Design the moving piece of a robot's end stop. A dog on the turning column pushes it along a pin, so that the column can make a full turn before the stop acts.

Datum: the pin's axis and the middle between the posts.

- Pin: 19.92 mm, between two posts 110 mm apart.
- Flat bed 20 mm below the axis; wall 21 mm behind it; a turning lug passes 19 mm in front.
- On each side the piece carries a steel crush tube round the pin, held by retaining compound: 29 bore, 34 outside, 37 long. A tube meets its post after 13 mm of travel, and may fold by 25 mm.
- The dog's tip comes down to 19 mm above the axis. From 27 mm up it widens, and needs that room. It reaches from 4 mm behind the axis to 16 mm in front.
- Crash: up to 46 kN from the dog, 23 mm above the axis, either way.
- The piece must stay upright and slide freely. It is renewed after a crash.
- Dust and spatter. 600 a year.

Posts, tubes and travel leave 110 − 2 × 37 − 2 × 13 = 10 mm for the plate. It is 34 mm wide, to back the tubes fully. The dog bends it over the tube's seat with 46 kN × 8.5 mm = 390 N m; over 34 × 10²/6 = 567 mm³ that is 690 MPa. This calls for pre-hardened 42CrMo4, milled from bar and zinc plated. Bar this thick may yield from 650 MPa, so a crash can bend the plate a little; it is renewed then anyway.

A 10 mm hub on each face makes the bore 30 mm long. At a friction of 0.1 the drag is 2 × 0.1 × 23/30 = 15% of the push; the bare plate would drag with 46%. A folded tube is still 12 mm long, so the hub doesn't hit the post.

Spigots of 28.92 mm, 2 mm high, centre the tubes. The plate's top is 27 mm above the axis, which gives the dog 8 mm of contact. Its straight foot runs 0.3 mm above the bed and keeps the piece from turning on the pin. The bore is reamed to 20 mm, which leaves 0.08 mm of play on the pin, with a lead-in at each end.

The part in build123d (millimetres):

```python
"""Stop slider. The pin's axis is z, and y points up. The plate lies from z = 0 to 10, so its middle is at z = 5.
BASE_RIM, STOP_FLOOR, STOP_Z and the slider's top are heights above the robot's foot."""

import math
from typing import NamedTuple
from build123d import *

PX = (1, 0, 0)
PY = (0, 1, 0)
PZ = (0, 0, 1)
NZ = (0, 0, -1)
PILOT_PLAY = 0.04  # comes off each spigot all round, so twice that off its diameter
LEAD_IN = 0.6  # chamfer at the mouth of each seat
DRILL_POINT = 140


def level(z):
    return Plane.XY.offset(z)


def on(point, out, along=None):
    """A place at point whose z axis points along out."""
    out = Vector(out)
    return Plane(origin=point, z_dir=out, x_dir=along or (PY if abs(out.X) > 0.99 else Vector(PY).cross(out) if abs(out.Y) < 0.01 else PX)).location


def rectangle(u0, u1, v0, v1, r=0):
    return [(u0, v0, r), (u1, v0, r), (u1, v1, r), (u0, v1, r)]


def bends(corners):
    """For each corner (u, v, radius): the unit ways in and out, and its radius."""
    points = [Vector(c[0], c[1]) for c in corners]
    return [(p, (p - points[k - 1]).normalized(), (points[(k + 1) % len(points)] - p).normalized(), c[2] if len(c) > 2 else 0) for k, (p, c) in enumerate(zip(points, corners))]


def path(corners):
    """The closed run round the corners, as lines (a, b) and arcs (a, middle, b, radius; negative clockwise)."""
    marks = []
    for p, way_in, way_out, r in bends(corners):
        turn = math.atan2(way_in.cross(way_out).Z, way_in.dot(way_out))
        leg = r * math.tan(abs(turn) / 2)
        middle = p + (way_out - way_in).normalized() * r * (1 / math.cos(turn / 2) - 1) if leg > 1e-6 else None
        marks.append((p - way_in * leg, middle, p + way_out * leg, math.copysign(r, turn)))
    run = []
    for (a, middle, b, r), following in zip(marks, marks[1:] + marks[:1]):
        if middle is not None:
            run.append((a, middle, b, r))
        if (following[0] - b).length > 1e-5:
            run.append((b, following[0]))
    return run


def outline(corners):
    """A sketch face through corners (u, v) or (u, v, radius)."""
    return Face(Wire([Edge.make_line(*s) if len(s) == 2 else Edge.make_three_point_arc(*s[:3]) for s in path(corners)]))


def half_section(profile):
    """A profile of (radius, z) for a revolve about Z."""
    return Plane.XZ * outline(profile)


def ring(bore, outside, z0, z1, chamfer=0.0):
    """The profile of a plain ring or disc, its outer edges broken."""
    r, c = outside / 2, chamfer
    return [(bore / 2, z0), (r - c, z0), (r, z0 + c), (r, z1 - c), (r - c, z1), (bore / 2, z1)] if c else [(bore / 2, z0), (r, z0), (r, z1), (bore / 2, z1)]


class Drill(NamedTuple):
    """A drilled or reamed hole, from its mouth down."""
    name: str
    spots: list
    out: tuple
    d: float
    depth: float
    ream: bool = False
    flat: bool = False
    point: float = DRILL_POINT

    @property
    def pilot(self):
        return round(self.d - 0.2, 1) if self.ream else self.d

    @property
    def drilled(self):
        return self.depth + self.ream * (0.6 if self.flat else 1)

    def solids(self):
        r, pilot = self.d / 2, self.pilot / 2
        under = [(pilot, -self.depth), (pilot, -self.drilled)] if self.ream else []
        tool = Solid.revolve(half_section([(0, 0), (r, 0), (r, -self.depth), *under, (0, -self.drilled - (0 if self.flat else point_of(self.pilot, self.point)))]), 360, Axis.Z)
        return [tool.moved(on(p, self.out)) for p in self.spots]


class Lead(NamedTuple):
    """A lead-in at the mouth of a small hole."""
    name: str
    spots: list
    out: tuple
    d: float

    def solids(self):
        return [Solid.make_cone(self.d / 2, self.d / 2 + LEAD_IN, LEAD_IN, level(-LEAD_IN)).moved(on(p, self.out)) for p in self.spots]


def point_of(d, angle=DRILL_POINT):
    return d / 2 / math.tan(math.radians(angle / 2))


def machine(features):
    """Takes the features from the part being built."""
    if features:
        add([solid for feature in features for solid in feature.solids()], mode=Mode.SUBTRACT)


BASE_RIM = 136
STOP_BUFFER, FOLD_ROOM = (29, 34, 37), 20  # bore, outside and length; the folds get this much room under the pin's axis
STOP_FLOOR = BASE_RIM
STOP_PIN = 20
STOP_PLAY = 0.3
STOP_Z = STOP_FLOOR + FOLD_ROOM
STOP_SLIDER = (34, 10, 183)  # width, thickness and top


class Blank(NamedTuple):
    corners: list
    thick: float
    holes: list = ()
    windows: list = ()


def flat_piece(blank, plane=Plane.XY):
    """Adds the blank to the part being built, from plane upward."""
    extrude(plane * outline(blank.corners), blank.thick, dir=plane.z_dir)
    cuts = [outline(w) for w in blank.windows] + [Face(Wire.make_circle(d / 2, Plane((u, v, 0)))) for u, v, d in blank.holes]
    if cuts:
        extrude([plane * c for c in cuts], blank.thick, dir=plane.z_dir, mode=Mode.SUBTRACT)


SLIDER = Blank(rectangle(-STOP_SLIDER[0] / 2, STOP_SLIDER[0] / 2, STOP_FLOOR + STOP_PLAY - STOP_Z, STOP_SLIDER[2] - STOP_Z, 2), STOP_SLIDER[1])  # its foot keeps it upright on the bed
SLIDER_HUB, SLIDER_SPIGOT = (26, 10), (STOP_BUFFER[0] - 2 * PILOT_PLAY, 2)  # diameter and height on each face: the hub keeps it square on the pin, the spigot carries a buffer
SLIDER_FACES = {PZ: SLIDER.thick, NZ: 0}
SLIDER_ENDS = {out: z + out[2] * SLIDER_HUB[1] for out, z in SLIDER_FACES.items()}
SLIDER_CUTS = [Drill("stop pin", [(0, 0, SLIDER_ENDS[PZ])], PZ, STOP_PIN, SLIDER_ENDS[PZ] - SLIDER_ENDS[NZ] + 1, ream=True), *(Lead("stop pin", [(0, 0, z)], out, STOP_PIN) for out, z in SLIDER_ENDS.items())]


def turned(profile, features=()):
    with BuildPart() as part:
        revolve(half_section(profile), Axis.Z)
        machine(features)
    return part.part


with BuildPart() as part:
    flat_piece(SLIDER)
    for out, z in SLIDER_FACES.items():
        for d, height in (SLIDER_SPIGOT, SLIDER_HUB):
            with Locations(on((0, 0, z), out)):
                add(turned(ring(0, d, -1, height, LEAD_IN)))
    machine(SLIDER_CUTS)

result = part.part
```
